A touch-sensing fingertip has a soft pad that wears out. The frame holds that pad so that a customer can swap it. Datum: the finger's centreline, its foot at z = 0, and its front face at depth 0.

- Pocket in the finger: 20.9 mm wide from z = 17 to 40.1, narrowing to 12.6 mm at z = 8.4
- A lamp board lies at depth 3.4 and supports the window from behind. Its lamps stand forward by less than 0.8 mm, between z = 15 and 36, and shine into the window's edges
- Acrylic window: 16 × 20 × 2.5 mm, corners 1.6, centred at z = 28.5, flush with the lamp board
- Clear gel is cast on the window from the front, and a black skin covers gel and frame
- One M1.6 thread in the finger at z = 11; its screw head is 3 mm across and 1.6 high
- The finger has a fingernail notch at z = 8.5
- Load: 40 N pressing the pad inward
- 600 a year

Pressing loads pass through the window to the lamp board, so the frame mainly locates and carries. It is milled from 6061, 3.4 mm thick, and anodised black to keep stray light out of the image. Everything but the front face and its counterbore is cut from the back in one set-up, which keeps the window's seat true to the outline.

The outline leaves 0.15 mm of play in the pocket. The window sits in a 16.2 × 20.2 mm recess behind a 0.9 mm thick front lip. The opening through that lip is 15 × 19 mm and forms the sides of the gel's mould. A 0.8 mm deep gallery across the back gives the lamps a clear path to the window's edges.

One screw at the foot holds the frame, with its head sunk 1.8 mm. The upper end relies on the frame's stiffness, which is the price of a quick change. A 1.2 mm thick lip at the foot gives a fingernail something to hook.

CAD program (CadQuery, mm):

```python
"""Pad frame."""

import cadquery as cq

CLEAR = {1.6: 1.8, 2: 2.4, 2.5: 2.9, 3: 3.4}
SHELL_W = 22.5
FRAME_W = 20.6
FRAME_FOOT_W = 12.4
FRAME_ZS = (8.5, 17, 40)
FRAME_T = 3.4
FRAME_R = 1.6
FRAME_SCREW_Z, FRAME_BORE_D, FRAME_BORE_DEPTH = 11, 3.2, 1.8
NAIL_LIP, NAIL_REBATE = 1.2, 0.5  # the nail hooks behind this lip on the frame's foot
PAD_W, PAD_ZS, PAD_PLAY, PAD_LEDGE = 16, (18.5, 38.5), 0.1, 0.5  # the window
WINDOW_T = 2.5
GALLERY_ZS = (15, 36)
GALLERY_DEPTH = 0.8
WINDOW_X = FRAME_T - WINDOW_T
PAD_Z, PAD_H = sum(PAD_ZS) / 2, PAD_ZS[1] - PAD_ZS[0]


def frame_blank():
    """The pad frame seen from the front: x across the finger, y up it."""
    foot, knee, top = FRAME_ZS
    return (
        cq.Workplane("YZ")
        .polyline([
            (-FRAME_FOOT_W / 2, foot),
            (FRAME_FOOT_W / 2, foot),
            (FRAME_W / 2, knee),
            (FRAME_W / 2, top),
            (-FRAME_W / 2, top),
            (-FRAME_W / 2, knee),
        ])
        .close()
        .extrude(FRAME_T)
        .edges("|X")
        .fillet(FRAME_R)
    )


def pad_outline(grow=0.0):
    """The window seen from the front."""
    return cq.Sketch().rect(PAD_W + 2 * grow, PAD_H + 2 * grow).vertices().fillet(FRAME_R)


# the gel is cast in here
gel = cq.Workplane("YZ", origin=(0, 0, PAD_Z)).placeSketch(pad_outline(-PAD_LEDGE)).extrude(FRAME_T)

# the window's seat
seat = cq.Workplane("YZ", origin=(WINDOW_X, 0, PAD_Z)).placeSketch(pad_outline(PAD_PLAY)).extrude(WINDOW_T)

# room for the lamps round the window's edge
gallery = cq.Workplane("XY", origin=(FRAME_T - GALLERY_DEPTH, 0, GALLERY_ZS[0])).box(
    GALLERY_DEPTH, SHELL_W, GALLERY_ZS[1] - GALLERY_ZS[0], centered=(False, True, False)
)

nail = cq.Workplane("XY", origin=(NAIL_LIP, 0, FRAME_ZS[0])).box(
    FRAME_T, SHELL_W, NAIL_REBATE, centered=(False, True, False)
)

screw = cq.Workplane("YZ", origin=(0, 0, FRAME_SCREW_Z))
screw_hole = screw.circle(CLEAR[1.6] / 2).extrude(FRAME_T)
screw_bore = screw.circle(FRAME_BORE_D / 2).extrude(FRAME_BORE_DEPTH)

frame = (
    frame_blank()
    .cut(gel)
    .cut(seat)
    .cut(gallery)
    .cut(nail)
    .cut(screw_hole)
    .cut(screw_bore)
)

result = frame
```
